- Carries a vacuum chuck and leads its vacuum, with any swallowed liquid, down through a hollow motor to a trap.
- Datum: the upper end of the motor's shaft; heights up.
- Motor shaft: bore 10 H7, down to -74.5. Two M4 set screws at -3.5, front and left.
- Upper lip seal, 14 x 22 x 4, from +0.5 to +4.5. Lower lip seal, 6 x 16 x 5, from -83 to -78.
- Trap cup: rim at -97.5, bore 45; liquid must drop inside it.
- A PTFE splash disc of 11.9 bore is pressed on from above and rests at +5.5.
- Chuck: floor at +28.5, hub's end at +11.5. Socket 12 H7, narrowing to 10 for the last 4 through a 2 mm cone; drive slot 2.1 wide, 9 deep.
- 8,000 rpm, 0.30 N m, 50 N down. Resist and acetone.
- A 3 mm cleaning rod must pass.
- 300 a year.

Seal lips need a hard journal and acetone washes off the oil that would keep plain steel from rust, so the choice is stainless 420: gun-drilled, turned, hardened and ground. One piece, 128.5 long, leaves no joint for vacuum to leak from except the drive pins' hole, which the pressed pins fill. The 3.5 mm bore passes the cleaning rod, with 1.25 mm of wall along the 6 mm tail, and less at its grinding relief and its tip.

A 14 mm shoulder stands on the motor's shaft, takes the 50 N and serves as the upper seal's journal. The shank, 9.99 in diameter, touches the motor's bore on two lands only, each about 15 mm long; the 9 mm waist between them needs no grinding. Two flats meet the set screws: 0.30 N m at 4.5 mm radius is 67 N.

The nose is 11.96, stepping down to 9.96 for the chuck's narrow end, with an O-ring groove 2.5 mm from the top. A 1.98 mm cross hole takes two pressed 2 mm drive pins. The tail ends at -100, 2.5 mm inside the cup.

CAD program (OpenSCAD, mm):

```openscad
// Spindle. Origin: under its shoulder. It runs through the motor's hollow shaft, and leads the vacuum from the chuck to the trap in one piece.

$fn = 96;
eps = 0.01;

FOOT_H = 9;
DECK_Z = 187.5;
STEEL_T = 1.5;  // sheet of the case's floor
FLOOR_Z = FOOT_H + STEEL_T;
LEAD_IN = 0.5;
RAMP_L = 1.5;  // lead-in for a seal or an O-ring
RAMP_H = 0.5;
CHASSIS_T = 6;
CHASSIS_Z = FLOOR_Z + CHASSIS_T;
POST_H = 91;
PLATE_Z = CHASSIS_Z + POST_H;
MOTOR_L = 48;
ENCODER_L = 10;
SHAFT_BORE = 10;
SHAFT_L = 15;
SET_SCREW_DOWN = 3.5;
COVER_SEAL_BORE = 14;
COLLAR_Z = PLATE_Z - MOTOR_L - ENCODER_L;
ROOF_DOWN = 24;
SEAL_BORE = 6;
CHUCK_Z = DECK_Z - 33;  // its face
CHUCK_H = 20.5;
SOCKET_DEEP = 17;
GLAND_CONE = 2;
SPINDLE_Z = PLATE_Z + SHAFT_L;
NOSE_Z = CHUCK_Z - CHUCK_H + SOCKET_DEEP;
SHOULDER_D = COVER_SEAL_BORE;  // stands on the motor's shaft, and is the journal of the upper lip seal
SHOULDER_H = 5.5;
NOSE_D = 11.96;
NOSE_H = NOSE_Z - SPINDLE_Z;
TIP_D = 9.96;
TIP_L = 4.5;
SHANK_D = 9.99;  // lies in the motor's shaft on a land at each end
SHANK_L = 73;
LAND_L = 16;
WAIST_D = SHAFT_BORE - 2 * RAMP_H;  // between the lands
FLAT_L = 6;  // two flats for the set screws
FLAT_R = 4.5;
TAIL_TO = SPINDLE_Z - COLLAR_Z + ROOF_DOWN + 3;  // the tail ends inside the cup, and throws its drops against the cup's wall
RELIEF_W = 1.5;  // run-outs for the grinding wheel
RELIEF_DEEP = 0.2;
SPINDLE_BORE = 3.5;  // clear from end to end, for a cleaning rod or a syringe's tube
CENTRE_D = 5;  // centres of 60 degrees
TAIL_CENTRE_D = 4.2;
ORING_BORE = 7.5;
ORING_GROOVE = 2;
ORING_DOWN = 2.5;
PIN_HOLE = 1.98;
PIN_DOWN = 9.5;

tail = SEAL_BORE / 2;
shank = SHANK_D / 2;
waist = WAIST_D / 2;
shoulder = SHOULDER_D / 2;
nose = NOSE_D / 2;
tip = TIP_D / 2;

module section() {
    difference() {
        polygon([
            [0, -TAIL_TO], [tail - RAMP_H, -TAIL_TO], [tail, RAMP_L - TAIL_TO],  // lead-in for the seal
            [tail, -SHANK_L], [shank - LEAD_IN, -SHANK_L], [shank, LEAD_IN - SHANK_L],
            [shank, LAND_L - SHANK_L], [waist, LAND_L + RAMP_L - SHANK_L],
            [waist, -LAND_L - RAMP_L], [shank, -LAND_L],
            [shank, 0], [shoulder - RAMP_H, 0], [shoulder, RAMP_L],  // lead-in for the upper lip seal
            [shoulder, SHOULDER_H], [nose, SHOULDER_H],
            [nose, NOSE_H - TIP_L - GLAND_CONE], [tip, NOSE_H - TIP_L],
            [tip, NOSE_H - LEAD_IN], [tip - LEAD_IN, NOSE_H], [0, NOSE_H]
        ]);
        for (at = [[tail, -SHANK_L - RELIEF_W / 2], [shank, -RELIEF_W / 2], [nose, SHOULDER_H + RELIEF_W / 2]])
            translate(at) square([2 * RELIEF_DEEP, RELIEF_W], center = true);
        translate([tip, NOSE_H - ORING_DOWN])
            square([TIP_D - ORING_BORE, ORING_GROOVE], center = true);
    }
}

// A centre of 60 degrees, d wide at z = 0 and pointing down
module centre(d) {
    h = d / 2 / tan(30);
    translate([0, 0, -h])
        cylinder(h = h + eps, r1 = 0, r2 = (h + eps) * tan(30));
}

difference() {
    rotate_extrude() section();

    translate([0, 0, -TAIL_TO - 1])
        cylinder(h = TAIL_TO + NOSE_H + 2, d = SPINDLE_BORE);
    translate([0, 0, -TAIL_TO]) rotate([180, 0, 0]) centre(TAIL_CENTRE_D);
    translate([0, 0, NOSE_H]) centre(CENTRE_D);

    translate([0, 0, NOSE_H - PIN_DOWN]) rotate([0, 90, 0])
        cylinder(h = NOSE_D + 2, d = PIN_HOLE, center = true);

    for (way = [[90, 0, 0], [0, -90, 0]])
        translate([0, 0, -SET_SCREW_DOWN]) rotate(way)
            translate([-FLAT_L / 2, -FLAT_L / 2, FLAT_R])
                cube([FLAT_L, FLAT_L, FLAT_R]);
}
```
